- Carries the end wall of a vacuum feedthrough behind its flange. Distances count from the flange's sealing face.
- Flange: a seat 19.1 mm across, its floor at 3.5 mm, its back at 7.5 mm. Round the 16 mm bore the floor is a lip only 0.5 mm thick, meant for a vacuum-tight joint made from inside.
- End plate: 17.92 mm across and 3.2 mm deep over its skirt, its outer face at 21 mm. It needs a stop and a vacuum-tight joint.
- Bolt heads leave a circle of 20 mm free.
- Live metal inside reaches 6.05 mm from the axis and needs 1.5 mm of clearance.
- Load: 1 bar outside, about 28 N on the end. Bakes at 450 °C.
- Quantity: 1,000 a year.

With only 28 N on the end, the joints set this part's shape. It is 304L like its neighbours, turned from tube stock so that little metal is bored away.

At 19 mm outside it clears the bolt heads by 0.5 mm a side. The 16 mm bore continues the flange's and leaves 1.95 mm to live metal.

The flange end narrows to a lip 0.5 mm thick and 1.2 mm long. It matches the flange's own lip, so a small laser weld melts both evenly and little heat flows into either part. The full diameter above it still guides the tube in the seat.

The other end has a step 18 mm across and 3.2 mm deep. Its floor stops the plate flush with the tube's end, and 0.04 mm a side is left for copper braze to be drawn in. Total length is 17.5 mm.

The part in FreeCAD (millimetres):

```python
"""Cap tube. z = 0 is its lip end, 3.5 mm behind the flange's sealing face; z runs toward the end plate."""

import FreeCAD as App
import Part
from FreeCAD import Vector

BORE = 16
SEAT_AT = 3.5
LIP_T = 0.5
LIP_L = 1.2
TUBE_D, TUBE_END = 19, 21
TUBE_L = TUBE_END - SEAT_AT
PLATE_SEAT = 18
PLATE_SKIRT = 3.2

lip = Part.makeCylinder(BORE / 2 + LIP_T, LIP_L)
body = Part.makeCylinder(TUBE_D / 2, TUBE_L - LIP_L, Vector(0, 0, LIP_L))
bore = Part.makeCylinder(BORE / 2, TUBE_L + 2, Vector(0, 0, -1))
seat = Part.makeCylinder(PLATE_SEAT / 2, PLATE_SKIRT + 1, Vector(0, 0, TUBE_L - PLATE_SKIRT))

tube = lip.fuse(body).cut(bore).cut(seat).removeSplitter()

result = tube
Part.show(result)
```
